In a 270 V servo motor each of 18 stator slots needs insulation between copper and iron, which makes 36,000 of these parts a year. The iron is 37.8 mm long. Measured from the shaft axis, a slot is 4.7 mm wide at radius 27.2 mm, widens to 7.4 mm at 34.8 mm, and ends in a round of 3.76 mm radius centred at 35.5 mm. Its mouth opens toward the axis. A U-shaped wedge later closes that side and laps inside this part out to radius 31.5 mm. A bundle of 64 wires, 0.71 mm thick, is drawn in along the slot. The end turns begin 4 mm beyond each end of the iron. A sensor stops the motor when the winding reaches 140 °C.

The insulation must be thin, to leave room for copper, and tough enough for wires that slide along it. Polyester laminate of class F, good for 155 °C, does both. Flat blanks are cut on a steel-rule die and formed hot to the slot.

It is 0.25 mm thick and follows the slot walls as an open channel. Both edges stop at radius 27.2 mm, clear of the mouth, so the wires can be drawn in. The wedge then overlaps each side by about 4 mm, and a leakage path from wire to iron has to run all that way.

The length is 41.8 mm. The film stands 2 mm out at each end, which keeps the wires off the sharp edge of the stack and leaves 2 mm before the end turns.

The model, in CadQuery:

```python
"""Slot liner."""

import math
import cadquery as cq

SHEET_T = 0.35
SHEETS = 108
SLOTS = 18
TOOTH_W = 4.8
SLOT_FROM = 27
SLOT_CENTRE = 35.5
SLOT_NOOK_R = 0.2
LINER_T, LINER_OUT, LINER_FROM = 0.25, 2, SLOT_FROM + SLOT_NOOK_R
SLOT_PITCH = 360 / SLOTS
SLOT_R = SLOT_CENTRE * math.sin(math.radians(SLOT_PITCH / 2)) - TOOTH_W / 2
STACK_L = SHEETS * SHEET_T


def polar(radius, angle):
    return radius * math.cos(math.radians(angle)), radius * math.sin(math.radians(angle))


def slot_half_width(radius, inset=0):
    half = math.radians(SLOT_PITCH / 2)
    return radius * math.tan(half) - (TOOTH_W / 2 + inset) / math.cos(half)


def slot_room(inset, start):
    """A pear-shaped slot along +x from the radius start, so far inside the iron."""
    r, half = SLOT_R - inset, slot_half_width(start, inset)
    x, y = polar(r, 90 + SLOT_PITCH / 2)
    return (
        cq.Workplane("XY")
        .moveTo(SLOT_CENTRE + x, y)
        .lineTo(start, half)
        .lineTo(start, -half)
        .lineTo(SLOT_CENTRE + x, -y)
        .threePointArc((SLOT_CENTRE + r, 0), (SLOT_CENTRE + x, y))
        .close()
    )


liner = (
    slot_room(0, LINER_FROM)
    .extrude(STACK_L / 2 + LINER_OUT, both=True)
    .cut(slot_room(LINER_T, LINER_FROM).extrude(STACK_L / 2 + LINER_OUT, both=True))
)

result = liner
```
